Inside a patrol robot, one level carries the computer and its companions, about 1.5 kg in all, over 10 mm door sills. Measured in mm from the centre line (x) and back from the drive axle (y), M5 posts stand at x ±128, y −95, 60 and 204. M3 fixings are needed at x −126 and 36, y −62 and 32 (computer); x 52 and 128, y −57 and 27 (router); x −116 and −64, y 100 (inertial unit); x −77 and −33, y 186 (fuses); and x −20 and 80, y 135 and 205 (power board). Cables need a smooth 24 mm way at (0, 100). Frame uprights leave 280 mm between them, and the battery starts at y 218. The units must come off from above, without reaching underneath. We build 120 a year.

The tray must hold five units and let each one come off from above. A flat plate does that, laser-cut from 5052 aluminium and tapped in a jig; it needs no bend or tool.

It is 276 × 319 mm, which leaves 2 mm to the uprights on each side and 4 mm to the battery. At 3 mm thick, an M3 thread has six turns, so the sixteen unit fixings go straight into the plate and need no nuts below.

The six posts pass their screws through 5.5 mm holes. The middle pair cuts the span along each side from 299 to 155 mm, which keeps a plate this thin steady over sills. The cable way is a 30 mm hole, because a rubber grommet takes 3 mm all round and leaves the 24 mm asked for. The corners are rounded to 8 mm.

The model, in CadQuery:

```python
"""Electronics tray."""

import cadquery as cq

TRAY_T = 3
TRAY_HALF = 138
TRAY_FRONT = -105
TRAY_REAR = 214
TRAY_POSTS = [(s * (TRAY_HALF - 10), y) for s in (-1, 1) for y in (TRAY_FRONT + 10, 60, TRAY_REAR - 10)]
TRAY_UNITS = {"Computer": (-45, -15, 150, 110, 42), "Router": (90, -15, 64, 100, 24), "Inertial unit": (-90, 100, 40, 40, 16), "Fuse block": (-55, 186, 32, 24, 26)}
POWER_HOLES = (100, 70)
POWER_AT = (30, 170)
GROMMET_HOLE = 30
TRAY_WAY = (0, 100)
CLEAR = {3: 3.4, 4: 4.5, 5: 5.5, 6: 6.6, 8: 9}
SIDES = (-1, 1)


def grid(w, h, x=0, y=0):
    return [(x + sx * w / 2, y + sy * h / 2) for sx in SIDES for sy in SIDES]


def unit_holes(x, y, w, d, h):
    """The screws in the two ears of a bought box."""
    return grid(w + 12, d - 16, x, y) if d > 45 else [(x + s * (w / 2 + 6), y) for s in SIDES]


TRAY_UNIT_SCREWS = [p for unit in TRAY_UNITS.values() for p in unit_holes(*unit)]
TRAY_THREADS = TRAY_UNIT_SCREWS + grid(*POWER_HOLES, *POWER_AT)

tray = (
    cq.Workplane("XY", origin=(0, (TRAY_FRONT + TRAY_REAR) / 2, 0))
    .box(2 * TRAY_HALF, TRAY_REAR - TRAY_FRONT, TRAY_T, centered=(True, True, False))
    .edges("|Z")
    .fillet(8)
    .faces(">Z")
    .workplane(origin=(0, 0, TRAY_T))
    .pushPoints([TRAY_WAY])
    .hole(GROMMET_HOLE)
    .pushPoints(TRAY_POSTS)
    .hole(CLEAR[5])
    .pushPoints(TRAY_THREADS)
    .hole(3)
)

result = tray
```
